Background: a display model's beam has a metal tube inside, which carries a nacelle at its end. This part is the visible skin round the tube. It is fixed to the nacelle and slides off with it.

From the beam's centre, x outboard, y to the bow, z up:
- The adjoining skin ends at x = 89.5. Its profile, to be continued, is 36 mm high, flat from y = -75 to 65, then a half-ellipse to y = 120.
- The tube, 30 wide x 15 mm high, ends at x = 250.
- The nacelle is a 120 mm cylinder along y at x = 320. A metal block, 90 x 20 mm, fills the gap from the tube to it.
- Two M4 cap screws are driven into the tube from below at x = 218 and 240.
- A trailing flap has two pegs, 11.6 mm across, entering the stern face at x = 102 and 220.
- It must match the beam's blue; three a year.

The tube carries the nacelle, so this skin has only to keep its shape and slide. Sintered nylon gives a closed, hollow form with 2.5 mm walls, thinning to 2.1 mm in the nose, and needs no tool, which suits three a year.

A 3 mm wall at the root and a 3 mm rib at x = 190 guide the skin along the tube, each with a 30.6 x 15.6 mm opening. Two slots of 36 x 18 mm in each of these walls help the powder out of the bays.

The outer end is closed by a saddle, 3.9 mm thick at its thinnest and hollowed to the nacelle with a 0.1 mm bond line. An opening of 92 x 22 mm clears the metal block by 1 mm all round. That still leaves about 47 cm² to bond.

Two 8 mm holes underneath pass the M4 heads and their key. The stern wall has two 12 mm holes for the flap's pegs.

CAD program (build123d, mm):

```python
"""Right wing. The outer skin of the beam; bonded to its nacelle, it slides off the spar (the tube inside) with it, once the two cross screws are out and any cords on the nacelle are unplugged."""

from build123d import *

HALF_SPAN = 320  # beam's centre to the nacelle's axis
GLUE = 0.1  # bond line on a saddle
BEAM_T, BEAM_STERN, BEAM_SHOULDER = 36, -75, 65
WING_ROOT = 90
FLAP_L = 142
FLAP_X = WING_ROOT + FLAP_L / 2
BEAM_NOSE, SKIN = 55, 2.5
RIB_T, RIB_X, RIB_WINDOW, RIB_WINDOW_Y = 3, 190, (36, 18), 45
SADDLE_T, SADDLE_PLAY = 4, 1  # closes the wing's tip, round the end block, and is bonded to the nacelle
FLAP_PEG_D = 12
FLAP_PEG_IN = 12
SPAR_W = 30
SPAR_H = 15
SPAR_L = 500
SPAR_PLAY = 0.6  # in all, round the spar in the root wall and the rib
CROSS_SCREW_X = (218, 240)
ACCESS_D = 8
END_W, END_H, END_R = 90, 20, 3  # head of the spar's end block
POD_D = 120
NACELLE_L = 490
POD_R = POD_D / 2
UP = (Align.CENTER, Align.CENTER, Align.MIN)
DOWN = (Align.CENTER, Align.CENTER, Align.MAX)


def beam_section(x, inset=0):
    """The beam across its span: a box with an elliptic nose."""
    half = BEAM_T / 2 - inset
    with BuildSketch(Plane.YZ.offset(x)) as section:
        with Locations((BEAM_SHOULDER, 0)):
            Ellipse(BEAM_NOSE - inset, half)
            Rectangle(BEAM_SHOULDER - BEAM_STERN - inset, 2 * half, align=(Align.MAX, Align.CENTER))
    return section.sketch


with BuildPart() as wing:
    extrude(beam_section(WING_ROOT), amount=HALF_SPAN - WING_ROOT)
    extrude(beam_section(WING_ROOT + RIB_T, SKIN), amount=RIB_X - WING_ROOT - RIB_T, mode=Mode.SUBTRACT)
    extrude(beam_section(RIB_X + RIB_T, SKIN), amount=HALF_SPAN - POD_R - SADDLE_T - RIB_X - RIB_T, mode=Mode.SUBTRACT)
    with Locations((HALF_SPAN, 0, 0)):
        Cylinder(POD_R + GLUE, NACELLE_L, rotation=(90, 0, 0), mode=Mode.SUBTRACT)
    with BuildSketch(Plane.YZ.offset(SPAR_L / 2)):  # way for the end block
        RectangleRounded(END_W + 2 * SADDLE_PLAY, END_H + 2 * SADDLE_PLAY, END_R)
    extrude(amount=POD_R, mode=Mode.SUBTRACT)
    with BuildSketch(Plane.YZ):  # way for the spar, and windows that let the powder out
        Rectangle(SPAR_W + SPAR_PLAY, SPAR_H + SPAR_PLAY)
        with GridLocations(2 * RIB_WINDOW_Y, 0, 2, 1):
            SlotOverall(*RIB_WINDOW)
    extrude(amount=RIB_X + RIB_T, mode=Mode.SUBTRACT)
    with Locations(Plane.XZ), Locations((FLAP_X, 0)), GridLocations(FLAP_L - 2 * FLAP_PEG_IN, 0, 2, 1):
        Cylinder(FLAP_PEG_D / 2, -BEAM_STERN, align=UP, mode=Mode.SUBTRACT)
    with Locations(*[(x, 0) for x in CROSS_SCREW_X]):  # the cross screws are reached from below
        Cylinder(ACCESS_D / 2, BEAM_T, align=DOWN, mode=Mode.SUBTRACT)

result = wing.part
```
